This is the upper half of a drone's flight-controller case, 100 a year. Zero is the case's underside at its centre, and the rear is −y. The lower half is 114 × 51 mm and ends at 5.6 mm, level with the top of the circuit board. An autopilot module, 38.4 mm square, stands centrally at 13.6 mm, joined to the board by a 5 × 24 mm connector and held by M2.5 screws from below at x ±16, y ±16; these places are an estimate, to be confirmed on the module's drawing before the cover is printed. Its USB socket faces rearward at 21.6 mm; the plug's grip is 10.6 × 8.5 mm. Sockets stand in columns: 8.3 mm wide at x −49 and −38.5, and 4.5 mm at −29, all 43.3 mm long or less; and 6.8 × 37 mm at x 30. An eight-way pin header, 20.3 mm wide, faces the +x end from x 50.5, its legs reaching 12.3 mm high back to x 41. Two 2.2 mm tapping screws come from below at x 43, y ±18.

With this many openings and so few pieces, I print it in nylon powder, top face down. The walls are 1.6 mm.

The module's connector sets its height, so I put the cover's top at 13.6 mm and let the module stand on it. Posts under its four screws run down to the board, so the clamping force passes through them and not through the thin top. A collar 5 mm high surrounds the module with 0.3 mm of play. Its rear wall is notched 12 mm wide and 2 mm deep, because the USB plug's grip would otherwise strike it.

Each column of sockets gets one long opening with 0.3 mm of play, which leaves bars between columns. The narrowest is 1.6 mm, so the cover is to be handled with care until screwed down.

The ceiling is at 12 mm, but the header's legs reach 12.3 mm. A hood raises it by 1.2 mm there.

The part in CadQuery (millimetres):

```python
"""Controller cover."""

import cadquery as cq

LOW = (True, True, False)
PRINT_PLAY = 0.3
BOSS = 6
PILOT = 1.7
BOARD_T = 1.6
CASE_L = 114
CASE_W = 51
CASE_R = 5
CASE_H = 13.6
CASE_WALL = 1.6
CARRIER_Z = 4
CASE_SPLIT = CARRIER_Z + BOARD_T
CUBE = 38.4
CUBE_R = 2
COLLAR, COLLAR_H, COLLAR_R = (46, 48), 5, 3
DF17 = (5, 24, 6)
USB_Z = 8
USB_WAY = (12, 10)  # the collar is notched for a micro-USB B plug, whose grip is 10.6 x 8.5 at most
CUBE_HOLES = 32  # the square of the Cube's four M2.5, an estimate: confirm it on the module's drawing
CUBE_SCREW_AT = [(x * CUBE_HOLES / 2, y * CUBE_HOLES / 2) for x in (-1, 1) for y in (-1, 1)]
END_SCREW_AT = [(43, -18), (43, 18)]
M25_FREE = 2.8
PORT, SMALL_PORT, POWER_PORT = (8.3, 10, 9.6), (4.5, 9.9, 8), (6.8, 16, 9.6)  # JST PUD 2 x 4, JST PH 4, CLIK-Mate 6
PORT_COLUMNS, SMALL_COLUMN, POWER_COLUMN = (-49, -38.5), -29, 30
PORT_ROWS, POWER_ROWS = [11.1 * (k - 1.5) for k in range(4)], (-10.5, 10.5)
PITCH = 2.54
HEADER_X = 50.5
HEADER_WAYS = 8
HOOD_X, HOOD_H = 38.5, 1.2  # the cover rises over the header's legs


def slab(length, width, height, radius, z=0):
    return (
        cq.Workplane("XY", origin=(0, 0, z))
        .box(length, width, height, centered=LOW)
        .edges("|Z")
        .fillet(radius)
    )


ceiling, notch = CASE_H - CASE_WALL, HEADER_WAYS * PITCH + 0.6

cover = slab(CASE_L, CASE_W, CASE_H - CASE_SPLIT, CASE_R, CASE_SPLIT).faces(">Z").edges().chamfer(0.8)
cover = cover.cut(slab(CASE_L - 2 * CASE_WALL, CASE_W - 2 * CASE_WALL, ceiling, CASE_R - CASE_WALL))

hood = (
    cq.Workplane("XY", origin=(HOOD_X, 0, CASE_H))
    .box(HEADER_X - HOOD_X, notch + 2 * CASE_WALL, HOOD_H, centered=(False, True, False))
    .faces(">Z")
    .edges()
    .chamfer(0.6)
)
collar = slab(*COLLAR, COLLAR_H, COLLAR_R, CASE_H).faces(">Z").edges().chamfer(1.2)
cover = cover.union(hood).union(collar)

pocket = CUBE + 2 * PRINT_PLAY
rim = pocket / 2 + 0.5
cover = (
    cover.cut(slab(pocket, pocket, COLLAR_H, CUBE_R, CASE_H))
    .faces(">Z")
    .edges(cq.selectors.BoxSelector((-rim, -rim, CASE_H + COLLAR_H - 0.1), (rim, rim, CASE_H + COLLAR_H + 0.1)))
    .chamfer(0.5)
)

usb_way = cq.Workplane("XZ", origin=(0, 0, CASE_H + USB_Z)).rect(*USB_WAY).extrude(CASE_W / 2)
header_room = cq.Workplane("XY", origin=(HOOD_X + CASE_WALL, 0, ceiling)).box(
    HEADER_X - HOOD_X, notch, HOOD_H, centered=(False, True, False)
)
cover = cover.cut(usb_way).cut(header_room)

split = cq.Workplane("XY", origin=(0, 0, CASE_SPLIT))
bosses = split.pushPoints(CUBE_SCREW_AT + END_SCREW_AT).circle(BOSS / 2).extrude(ceiling - CASE_SPLIT)
pilots = split.pushPoints(END_SCREW_AT).circle(PILOT / 2).extrude(ceiling - CASE_SPLIT + 0.6)
cover = cover.union(bosses).cut(pilots)

cover = cover.cut(
    cq.Workplane("XY", origin=(0, 0, CASE_SPLIT)).pushPoints(CUBE_SCREW_AT).circle(M25_FREE / 2).extrude(CASE_H)
)
cover = cover.cut(
    cq.Workplane("XY", origin=(0, 0, CASE_SPLIT)).rect(DF17[0] + 2, DF17[1] + 2).extrude(CASE_H)
)
for (width, length, _), columns, rows in (
    (PORT, PORT_COLUMNS, PORT_ROWS),
    (SMALL_PORT, [SMALL_COLUMN], PORT_ROWS),
    (POWER_PORT, [POWER_COLUMN], POWER_ROWS),
):
    cover = cover.cut(
        cq.Workplane("XY", origin=(0, 0, CASE_SPLIT))
        .pushPoints([(x, 0) for x in columns])
        .rect(width + 0.6, rows[-1] - rows[0] + length + 0.6)
        .extrude(CASE_H)
    )
cover = cover.cut(
    cq.Workplane("XY", origin=(CASE_L / 2, 0, CASE_SPLIT))
    .rect(2 * (CASE_L / 2 - HEADER_X + PITCH) + 0.6, notch)
    .extrude(CASE_H)
)

result = cover
```
